Inside the neck of a pole-top wind turbine, something has to carry the weight of the pole's cable, so that four splices above it hang free. Datum: the neck's axis, and a flat ledge at z = 0. The ledge surrounds a 36 mm hole and lies in a tube of 42.8 mm bore. Your part rests on it; the next piece above is 28 mm up.

Below, everything passes the 36 mm hole, then a pole of 39.3 mm bore. The splices hang near the axis at z = -83. The cable is 9.6 mm across, its jacket begins at z = -153, and it is to be held by two ties below that, close to the axis. It weighs 17 N at most.

The part goes in from above; the cable is tied on later. Damp air, -40 to 80 °C. We need 5,000 a year.

One bent wire does this without a weld or a screw. I take 2.5 mm stainless 304, since the neck is damp and nobody looks inside.

The top is a 270 degree ring of 20 mm radius. At 42.5 mm outside it lies in the 42.8 mm bore with little play, and cannot fall through the 36 mm hole. From its end a short spoke runs inward and turns down into a leg, which holds the tied cable about 4 mm off the axis.

The leg's straight is 220 mm long, enough to pass the splices and give both ties jacket to grip. A hook of 4 mm radius at its foot keeps the ties from slipping off; its outermost point is 16.8 mm from the axis, inside the hole's 18.

The cable's 17 N acts about 17 mm inside the hole's edge: 289 N mm over 1.53 mm³ is 189 MPa, which drawn wire bears.

The model, in build123d:

```python
"""Cable hanger. An open ring about the z axis, a spoke, and a leg down past the splices; its hook keeps the cable's ties from slipping off.
Here z = 0 is the middle of the ring's wire, 1.25 mm above the ledge."""

from build123d import *

HANGER_WIRE, HANGER_R, HANGER_ARC, HANGER_BEND = 2.5, 20, 270, 4  # a wire hanger lies in the neck, and keeps the weight of the pole's cable off the splices
HANGER_SPOKE, HANGER_DROP, HANGER_TIP = 5, 220, 12  # its three straights


def wire_along(path, d):
    with BuildPart() as wire:
        with BuildSketch(Plane(path @ 0, z_dir=path % 0)):
            Circle(d / 2)
        sweep(path=path)
    return wire.part


with BuildLine() as path:
    ring = CenterArc((0, 0), HANGER_R, -HANGER_ARC, HANGER_ARC)
    inward = JernArc(ring @ 1, ring % 1, HANGER_BEND, 90)
    spoke = Line(inward @ 1, inward @ 1 - Vector(HANGER_SPOKE, 0, 0))
    knee = TangentArc(spoke @ 1, spoke @ 1 - Vector(HANGER_BEND, 0, HANGER_BEND), tangent=spoke % 1)
    leg = Line(knee @ 1, knee @ 1 - Vector(0, 0, HANGER_DROP))
    hook = TangentArc(leg @ 1, leg @ 1 + Vector(2 * HANGER_BEND, 0, 0), tangent=leg % 1)
    Line(hook @ 1, hook @ 1 + Vector(0, 0, HANGER_TIP))

result = wire_along(path.wire(), HANGER_WIRE)
```
